This piece joins the 30 mm pylon tube of a leg prosthesis to the foot, outdoors in wet and dirt, and 600 are needed a year. Measured upward from the tip of the foot's upright male pyramid, all on one axis, the tube's end stands at +5.5 mm; the pyramid is 15.6 mm over its flats at the tip, narrows downward with 8° flanks, has its edges rounded to 20 mm diameter from 2 mm under the tip, and stands on a dome of 26 mm radius centred at −34.3 mm. Four M8 × 12 set screws, 90° apart, press square on the flanks 4.9 mm below the tip and must allow 7° of tilt each way, the worst load is 2.25 kN downward on a line 120 mm in front of the axis, and the tube never has to come off again.

The load bends the piece with 2.25 kN × 120 mm = 270 N m. Above the tube's end the sleeve is 34.4 mm outside and 30.1 mm inside, so it sees 270 N m / 1,654 mm³ = 163 MPa. Stainless 420, turned and then hardened to about 40 HRC, takes that and keeps the set-screw threads sound in the wet.

Since the tube stays for good, it is bonded: 29.5 mm of overlap with 0.1 mm of play for the adhesive, down to a small ledge. Below the ledge the bore is 28.2 mm. At 7° of tilt the pyramid's edge swings out to 10 cos 7° + 32.3 sin 7° = 13.9 mm from the axis, just inside that. The set screw that follows the flank inward then keeps only about 2 mm of thread, so full tilt needs a longer one there. The mouth narrows to 25 mm, and its chamfer sits on the dome.

A collar 40.4 mm across thickens the wall at the screws to about 5.5 mm of thread. Their holes rise inward at 8°, so that they meet the flanks squarely.

The part in CadQuery (millimetres):

```python
"""Foot receiver, upright: z = 0 is its lower face, at the mouth, and the tip of the foot's pyramid lies at z = 13.5."""

import math
import cadquery as cq

LEAD = 0.3  # lead-in of bores and shafts
PYRAMID_FLANK = 8
PYLON_D = 30
PYLON_Z = (19, 189)
CLAMP_MOUTH = 25
TIP_ROOM = 28.2
RECEIVER_CONE = (9.5, 3)
SET_SCREW_D = 8
RECEIVER = [(17.2, 0), (20.2, 11), (20.2, 13.5), (17.2, 17.5), (17.2, 43), (15.7, 48.5)]
RECEIVER_SCREW_Z, RECEIVER_SCREW_R, RECEIVER_PLAY = 7, 19.2, 0.1


def spun(points, rounds=()):
    """A half section (r, z) for revolving about z; rounds: (r, z, radius) of corners that are blended."""
    section = cq.Sketch().polygon([*points, points[0]])
    for r, z, radius in rounds:
        section = section.reset().vertices(cq.selectors.NearestToPointSelector((r, z, 0))).fillet(radius)
    return section.reset()


def set_screw_bores(r, z, rise):
    """Bores of a receiver's four set screws, from 2 mm outside their heads inward."""
    way = cq.Vector(-math.cos(math.radians(rise)), 0, -math.sin(math.radians(rise)))
    at = cq.Vector(r, 0, z) - way * 2
    bore = cq.Workplane(cq.Plane(at, (0, 1, 0), way)).circle(SET_SCREW_D / 2).extrude(15)
    return [bore.rotate((0, 0, 0), (0, 0, 1), 90 * k) for k in range(4)]


RECEIVER_BORE = PYLON_D + RECEIVER_PLAY
RECEIVER_INSIDE = [(RECEIVER_BORE / 2 + LEAD, RECEIVER[-1][1]), (RECEIVER_BORE / 2, RECEIVER[-1][1] - LEAD), (RECEIVER_BORE / 2, PYLON_Z[0]), (TIP_ROOM / 2, PYLON_Z[0]),
                   (TIP_ROOM / 2, RECEIVER_CONE[0]), (CLAMP_MOUTH / 2, RECEIVER_CONE[1]), (CLAMP_MOUTH / 2, 2), (CLAMP_MOUTH / 2 + 3, 0)]
RECEIVER_ROUNDS = [(*RECEIVER[1], 4), (*RECEIVER[2], 3), (*RECEIVER[3], 3)]

receiver = (
    cq.Workplane("XZ")
    .placeSketch(spun([*RECEIVER, *RECEIVER_INSIDE], RECEIVER_ROUNDS))
    .revolve(360, (0, 0, 0), (0, 1, 0))
)

for bore in set_screw_bores(RECEIVER_SCREW_R, RECEIVER_SCREW_Z, -PYRAMID_FLANK):
    receiver = receiver.cut(bore)

result = receiver
```
